- Encloses the display and keys on the front of a power supply, and clamps them to its steel frame.
- Datum (mm): the display's middle on the frame's front, z forward.
- Frame: M3 threads 36 left, right, above and below the middle; two are used, so that the display can be turned by 90 degrees.
- Inside: a carrier 60.2 square stands on the frame and holds a 60 square circuit board, top at z 17. On it lies a 1 thick rubber key mat that needs light pressure.
- Keys: one of 56 x 5 at y 26; four of 25 x 5 at x ±15.25, y -14.5 and -23. They reach z 26.7.
- Smoked window: 50 x 14 at y 1.5, 2 thick, flanged behind.
- Lamps: four light guides of 3 x 1.5 at x ±6.5 and ±19.5, y 20.
- The cover's opening is 66.8 square at z 17.5, narrows to 64.3 at z 19.6 to lead it over the housing, and is 64.1 at z 25.5.
- 50,000 a year, flame-retardant.

Two screws should hold the whole stack, so the housing works as a clamp. It is a box injection-moulded in PC-ABS V0, with 1.5 mm walls and a 2 mm face.

Three ribs hang from the face to z 17.75 and press the 1 mm mat by 0.25 mm. That pushes board and carrier against the frame without screws of their own. Two of the ribs run between the long key and the other four, and one below these; they are 1.2 mm thick.

Two ears, 2.5 mm thick, take the M3 screws 36 mm from the middle. The body is square, 63.8 mm at its foot and 63.3 mm at its face, so it fits the cover's opening either way up with about 0.4 mm all round.

The key openings leave 0.25 mm at each side, enough for the keys to slide. Window and lamp openings are only 0.1 mm larger at each side, as nothing moves there. The walls lean 0.6 degrees; more would eat into the room for the 60 mm board.

The part in FreeCAD (millimetres):

```python
"""Display housing."""

import math

import FreeCAD as App
import Part
from FreeCAD import Vector

CLEAR = {3: 3.4, 4: 4.5}
DRAFT = 1
WALL = 2.5
PANEL, PANEL_Z, PANEL_WALL, FACE_T = 63.4, 25.5, 1.5, 2
PANEL_EARS, PANEL_EAR_R = (-36, 36), 4.2  # screwed on across, or upright for a tower
KEYS = [(0, 26, 56, 5), *[(x, y, 25, 5) for y in (-14.5, -23) for x in (-15.25, 15.25)]]  # x, y, length, height
LAMPS, LAMP = [(x, 20) for x in (-19.5, -6.5, 6.5, 19.5)], (3, 1.5)
GLASS = (50, 14)
LCD_Y = 1.5
MAT_Z = 17
MAT_T = 1


def wedge(x, y, height, inset_x, inset_y):
    """A block of half sizes x and y on the XY plane, its sides leaning in by the insets."""
    block = Part.makeWedge(
        -x, 0, -y, -y + inset_y, -x + inset_x,
        x, height, y, y - inset_y, x - inset_x,
    )
    return block.rotated(Vector(0, 0, 0), Vector(1, 0, 0), 90)


def drafted(at, size, z, draft=DRAFT, corner=0):
    """A rectangle at z[0] that narrows on its way to z[1]."""
    height = abs(z[1] - z[0])
    inset = height * math.tan(math.radians(draft))
    x, y = size[0] / 2, size[1] / 2
    if corner:
        cx, cy = x - corner, y - corner
        parts = [wedge(cx, y, height, 0, inset)]
        for angle, sx, sy in ((0, 1, 1), (90, -1, 1), (180, -1, -1), (270, 1, -1)):
            cone = Part.makeCone(corner, corner - inset, height, Vector(0, 0, 0), Vector(0, 0, 1), 90)
            cone = cone.rotated(Vector(0, 0, 0), Vector(0, 0, 1), angle)
            parts.append(cone.translated(Vector(sx * cx, sy * cy, 0)))
        solid = wedge(x, cy, height, inset, 0).multiFuse(parts).removeSplitter()
    else:
        solid = wedge(x, y, height, inset, inset)
    if z[1] < z[0]:
        solid = solid.rotated(Vector(0, 0, 0), Vector(1, 0, 0), 180)
    return solid.translated(Vector(at[0], at[1], z[0]))


def window(at, size, corner):
    """A straight opening through the face, with round corners."""
    corner_point = Vector(at[0] - size[0] / 2, at[1] - size[1] / 2, PANEL_Z - FACE_T)
    box = Part.makeBox(size[0], size[1], FACE_T, corner_point)
    return box.makeFillet(corner, [e for e in box.Edges if e.BoundBox.ZLength > FACE_T / 2])


def housing_body():
    body = drafted((0, 0), (PANEL + 0.4, PANEL + 0.4), (0, PANEL_Z), 0.6, 1.5)
    ears = drafted((0, 0), (PANEL_EARS[1] - PANEL_EARS[0] + 2 * PANEL_EAR_R, 12), (0, WALL), corner=4)
    return body.fuse(ears).removeSplitter()


inner, back = PANEL + 0.4 - 2 * PANEL_WALL, PANEL_Z - FACE_T
room = drafted((0, 0), (inner, inner), (0, back), 0.6)
room = room.makeFillet(PANEL_WALL / 2, [e for e in room.Edges if e.CenterOfMass.z > back - 0.01])
for y in (15, -9.8, -27.8):  # ribs that press the keypad on the board
    room = room.cut(drafted((0, y), (inner + 1, 1.2), (back, MAT_Z + MAT_T - 0.25), 0.6))
    rib_edges = [
        e for e in room.Edges
        if abs(e.CenterOfMass.y - y) < 0.7 and e.CenterOfMass.z > MAT_Z + MAT_T
    ]
    room = room.makeFillet(PANEL_WALL / 4, rib_edges)
room = room.common(drafted((0, 0), (inner, inner), (0, back), 0.6, 0.6))

housing = housing_body().cut(room)
for x, y, long, high in KEYS:
    housing = housing.cut(window((x, y), (long + 0.5, high + 0.5), 0.8))
for lamp in LAMPS:
    housing = housing.cut(window(lamp, (LAMP[0] + 0.2, LAMP[1] + 0.2), 0.6))
housing = housing.cut(window((0, LCD_Y), (GLASS[0] + 0.2, GLASS[1] + 0.2), 0.6))
for x in PANEL_EARS:
    housing = housing.cut(Part.makeCylinder(CLEAR[3] / 2, WALL, Vector(x, 0, 0)))

result = housing.removeSplitter()
Part.show(result)
```
